An optical table's top has steel skins above and below, 190 mm apart, and sides covered with black vinyl. At each upright corner the vinyl stops short and leaves the walls' epoxy-filled joint bare. We need a guard that closes and protects this corner.

1. All distances are from the two skin edges that meet at the corner. The vinyl's outer faces lie 10.8 mm in from them, at 90° to each other. Each band ends 12.3 mm from the other side's edge.
2. The guard goes on from outside, after the skins, and must cover both cut ends.
3. Enclosures stand on the upper skin's edge, so nothing may reach beyond it.
4. Sealant needs a seam at each skin.
5. It must withstand a 500 N sideways push and isopropanol wipes, in clean-room air at 15 to 30 °C.
6. We need 1,200 guards a year.

A plain angle covers both vinyl ends and the bare corner in one piece. I laser-cut it from brushed 304 stainless sheet and fold it once. Bare stainless needs no paint that wiping or knocks could wear off.

- **Legs:** 50 mm each, measured outside. Each overlaps its vinyl band by 47 mm, which gives a broad glue face. A 500 N push on one leg presses the vinyl with only 500 / (47 × 189) = 0.06 MPa.
- **Thickness:** 1.5 mm. The outer faces then lie 9.3 mm inside the skins' edges, clear of any enclosure.
- **Fold:** the inside radius is 1.5 mm, one sheet thickness. It ends just where the vinyl begins, so both legs lie flat on the bands. A larger radius would ride on their ends.
- **Height:** 189 mm between skins 190 mm apart. This leaves a 0.5 mm seam at each skin for the sealant, and lets the guard slide in from outside.
- **Edges:** all broken by 0.3 mm. The upright ones stand 1.5 mm proud of the vinyl, where a wiping hand meets them, and an edge left sharp by the laser could cut it. The flat blank is deburred and its edges are broken on both faces before it is folded.

The part in FreeCAD (millimetres):

```python
"""Corner guard.

x = 0 and y = 0 are its outer faces, 9.3 mm in from the skins' edges; z = 0 is its mid-height.
"""

import math

import FreeCAD as App
import Part
from FreeCAD import Vector

TOP_T = 200
SKIN_T = 5
INNER_H = TOP_T - 2 * SKIN_T
GUARD_W, SHEET_T, BEND_R = 50, 1.5, 1.5
TRIM_H = INNER_H - 1  # guards and vinyl leave a seam for sealant at each skin
EDGE_BREAK = 0.3  # on the flat blank, both faces, before folding

# Both bend arcs share the centre (c, c)
c = SHEET_T + BEND_R
z = -TRIM_H / 2
inner_mid = c - BEND_R * math.sqrt(0.5)
outer_mid = c - (BEND_R + SHEET_T) * math.sqrt(0.5)

p1 = Vector(c, 0, z)
p2 = Vector(GUARD_W, 0, z)
p3 = Vector(GUARD_W, SHEET_T, z)
p4 = Vector(c, SHEET_T, z)
p5 = Vector(SHEET_T, c, z)
p6 = Vector(SHEET_T, GUARD_W, z)
p7 = Vector(0, GUARD_W, z)
p8 = Vector(0, c, z)

angle = Part.Wire([
    Part.LineSegment(p1, p2).toShape(),
    Part.LineSegment(p2, p3).toShape(),
    Part.LineSegment(p3, p4).toShape(),
    Part.Arc(p4, Vector(inner_mid, inner_mid, z), p5).toShape(),
    Part.LineSegment(p5, p6).toShape(),
    Part.LineSegment(p6, p7).toShape(),
    Part.LineSegment(p7, p8).toShape(),
    Part.Arc(p8, Vector(outer_mid, outer_mid, z), p1).toShape(),
])

guard = Part.Face(angle).extrude(Vector(0, 0, TRIM_H))

# Every edge is broken; the upright lines where the bend runs into the legs are no edges
cut_edges = [e for e in guard.Edges
             if e.Length < TRIM_H / 2 or max(e.CenterOfMass.x, e.CenterOfMass.y) > GUARD_W / 2]
result = guard.makeChamfer(EDGE_BREAK, cut_edges)
Part.show(result)
```
